The drive axle of a small cart rocks sideways under a fork, so that both wheels stay on an uneven floor. This part is the pivot.

- The fork's cheeks are 44 mm apart inside and 68 mm outside. Each holds a sintered bush, 12 mm bore, 16 mm outside, 12 mm long.
- Between them sits a block 38.4 mm wide with a 12 mm bore, which also runs through the wheel axle inside the block.
- A gearmotor lies across the pivot's line at either end, about 18 mm off the cheek. Both are screwed on.
- Motion is ±4°, at every floor joint.
- Load: 220 N down, and a pitching moment of 18 N m from the drive at its peak. Thrust along the pivot goes through separate discs.
- It must come out with hand tools and stay in by itself.
- Dry hall; 40 a year.

The pitching moment is the real load. The bushes' middles lie 56 mm apart, so 18 N m puts 321 N on each, and half the weight adds 110 N. That is 3 MPa on the bush. The pin bends over the 8.8 mm from block to bush middle: 431 x 8.8 = 3,800 N mm, or about 23 MPa in a 12 mm shank. Plain C45 is ample.

It is turned in one piece. The shank is 11.96 mm, to slide through the 12 mm bores. An 18 mm head, 3 mm thick, is wider than the bush and stops on the fork's cheek.

At the other end a circlip sits in a groove that starts 68.2 mm from the head, so the 68 mm fork keeps a little play and is not squeezed. To take it apart, both gearmotors are unscrewed first: the pin must draw out 72 mm, and its head has only 15 mm behind it. At the circlip's end there are 14 mm, too few for straight pliers. With both off, circlip pliers do the rest. A 1 mm chamfer leads the end through the bores. Blackening is enough in a dry hall.

The model, in CadQuery:

```python
"""Rocking pin."""

import cadquery as cq

PIN_D = 12
YOKE_X = 68


def groove(radius, z, clip):
    """The corners of a circlip's groove that begins at z."""
    return [(radius, z), (clip[1] / 2, z), (clip[1] / 2, z + clip[2]), (radius, z + clip[2])]


SHAFT_CLIPS = {12: (1, 11.5, 1.1, 1.8, 3.3, 3.3), 20: (1.2, 19, 1.3, 2.6, 4, 3.6), 25: (1.2, 23.9, 1.3, 3, 4.4, 4.2)}
PIN_R, PIN_CLIP = PIN_D / 2 - 0.02, YOKE_X + 0.2
ROCKING_PIN = [(0, -3), (9, -3), (9, 0), (PIN_R, 0), *groove(PIN_R, PIN_CLIP, SHAFT_CLIPS[12]), (PIN_R, PIN_CLIP + 4), (0, PIN_CLIP + 4)]

pin = (
    cq.Workplane("XZ")
    .polyline(ROCKING_PIN)
    .close()
    .revolve(360, (0, 0), (0, 1))
    .faces("<Z")
    .edges()
    .chamfer(0.5)
    .faces(">Z")
    .edges()
    .chamfer(1)
)

result = pin
```
